The rod joins the piston of a 20 mm pneumatic cylinder to its yoke, pushing with 314 N at 10 bar and pulling with up to 0.9 kN when the stroke's end stops the load. Taking the shoulder against the piston as datum, a piston 15.6 mm long with a 6 mm bore and a 3 mm thin M6 nut lie behind it, with a cover floor 3 mm beyond the nut. Forward, the rod slides in a 10 mm lip seal and bush, which are fitted over its front end, and ends at 49 mm in a yoke pocket 8.2 × 10.2 mm and 2 mm deep, where an M5 screw enters 7.4 mm. A spanner must hold it while the nut is tightened; 4,000 are made a year.

Type 303 stainless resists rust from damp air and turns easily. The 10 mm diameter is ground to f7 for the seal and bush.

The stud is 19.4 mm long: piston, nut and 0.8 mm to spare, which leaves 2.2 mm to the cover's floor. Only its last 5.5 mm are threaded, so most of the piston sits on a plain journal. The thread relief, 4.6 mm across, is the weakest section: 900 N / 16.6 mm² = 54 MPa from the landing, before the nut's preload.

At the yoke end, two flats 8 mm apart and 3 mm long fit the pocket and also take the spanner. They run out in 30° ramps, so the seal can slide up onto the full diameter without being cut. The M5 hole has 9 mm of full thread for the 7.4 mm of screw.

The part in FreeCAD (millimetres):

```python
"""Piston rod."""

import math
import FreeCAD as App
import Part
from FreeCAD import Vector

EDGE_BREAK = 0.3
SEAL_RAMP = 30  # degrees, where a seal has to pass
DRILL_POINT = 140  # degrees, carbide drills
CORE, PITCH = {5: 4.2, 6: 5}, {5: 0.8, 6: 1}  # tap drills and pitches of M5 and M6
THREAD_SINK = 0.2  # countersink beyond a thread's crest
TAP_LEAD, TAP_ROOM = 2.5, 1.5  # pitches: a blind hole is tapped past its full thread by the tap's lead
BODY_L = 71
CLIP_EDGE = 1.5
YOKE_GAP = 2
ROD_SEAT_DEPTH = 2
ROD_SCREW = 5
ROD_D, ROD_FIT, ROD_FLATS = 10, 0.02, 8  # f7
FLATS_L = 3
ROD_THREAD_L = 9
STUD, STUD_FIT, STUD_THREAD_L, STUD_PAST_NUT = 6, 0.02, 5.5, 0.8  # M6-6h on an f7 journal
STUD_RELIEF, STUD_RELIEF_L = 4.6, 2
NUT_H = 3  # ISO 4035 M6
PISTON_GAP = 3
PISTON_WALL, PISTON_FLANGE = 0.8, 1.5  # behind and before the seal
CUP_GROOVE = 3
PAD_T = 2.5
COLLAR_L = 1
REAR_COVER_L = 6.4
CLIP_T = 1
COVER_X = CLIP_EDGE + CLIP_T  # a cover's outer face, from the body's end
WALL_Z = PISTON_GAP / 2  # a half's inner face, from the piston's middle
CUP_Z = WALL_Z + PISTON_WALL  # a seal's heel, likewise
PAD_Z = CUP_Z + CUP_GROOVE + PISTON_FLANGE  # a pad's back, likewise
HALF_L = PAD_Z + COLLAR_L
PISTON_X = COVER_X + REAR_COVER_L + PAD_T + PAD_Z
YOKE_X = BODY_L + YOKE_GAP
ROD_END_X = YOKE_X + ROD_SEAT_DEPTH
ROD_L = ROD_END_X - PISTON_X - HALF_L  # from the shoulder to the yoke
STUD_L = 2 * HALF_L + NUT_H + STUD_PAST_NUT
RAMP = 1 / math.tan(math.radians(SEAL_RAMP))  # a ramp's length for each mm that it rises
MOUTH_RAMP_L = EDGE_BREAK * RAMP
FLATS_RAMP_L = (ROD_D - ROD_FIT - ROD_FLATS) / 2 * RAMP


def point_length(d):
    return d / 2 / math.tan(math.radians(DRILL_POINT / 2))


def tap_depth(thread, full_length):
    return full_length + TAP_LEAD * PITCH[thread]


def core_depth(thread, full_length):
    return tap_depth(thread, full_length) + TAP_ROOM * PITCH[thread]


def profile(*outline, y=0):
    """The face inside an outline of (x, z)."""
    points = [Vector(x, y, z) for x, z in outline]
    return Part.Face(Part.makePolygon(points + points[:1]))


def turned(*outline):
    """The solid that an outline of (radius, z) sweeps about Z."""
    return profile(*outline).revolve(Vector(0, 0, 0), Vector(0, 0, 1), 360)


def tapped(thread, full_length):
    """A blind tapped hole with its countersink, from z = 0 down."""
    crest, core = thread / 2, CORE[thread] / 2
    tap_end, core_end = -tap_depth(thread, full_length), -core_depth(thread, full_length)
    return turned((0, 0), (crest + THREAD_SINK, 0), (crest, -THREAD_SINK), (crest, tap_end),
                  (core, tap_end), (core, core_end), (0, core_end - point_length(CORE[thread])))


def yoke_end(screw, flats, d, ramp):
    """What a rod loses at the yoke: its tapped hole and two flats, from z = 0 down."""
    # the ramps are drawn at twice their length, to run out of the rod
    outside = d - flats / 2
    flat = profile((flats / 2, 0), (flats / 2, -FLATS_L), (outside, -FLATS_L - 2 * ramp), (outside, 0), y=-d)
    flat = flat.extrude(Vector(0, 2 * d, 0))
    return [flat, flat.mirror(Vector(0, 0, 0), Vector(1, 0, 0)), tapped(screw, ROD_THREAD_L)]


r, stud, relief = (ROD_D - ROD_FIT) / 2, (STUD - STUD_FIT) / 2, STUD_RELIEF / 2
thread_end, start = STUD_THREAD_L - STUD_L, stud - relief
rod = turned((0, -STUD_L), (relief, -STUD_L), (STUD / 2, start - STUD_L), (STUD / 2, thread_end),
             (relief, thread_end), (relief, thread_end + STUD_RELIEF_L), (stud, thread_end + STUD_RELIEF_L + start),
             (stud, 0), (r, 0), (r, ROD_L - MOUTH_RAMP_L), (r - EDGE_BREAK, ROD_L), (0, ROD_L))
for tool in yoke_end(ROD_SCREW, ROD_FLATS, ROD_D - ROD_FIT, ramp=FLATS_RAMP_L):  # the rod seal slides up the ramps
    rod = rod.cut(tool.translated(Vector(0, 0, ROD_L)))

result = rod
Part.show(result)
```
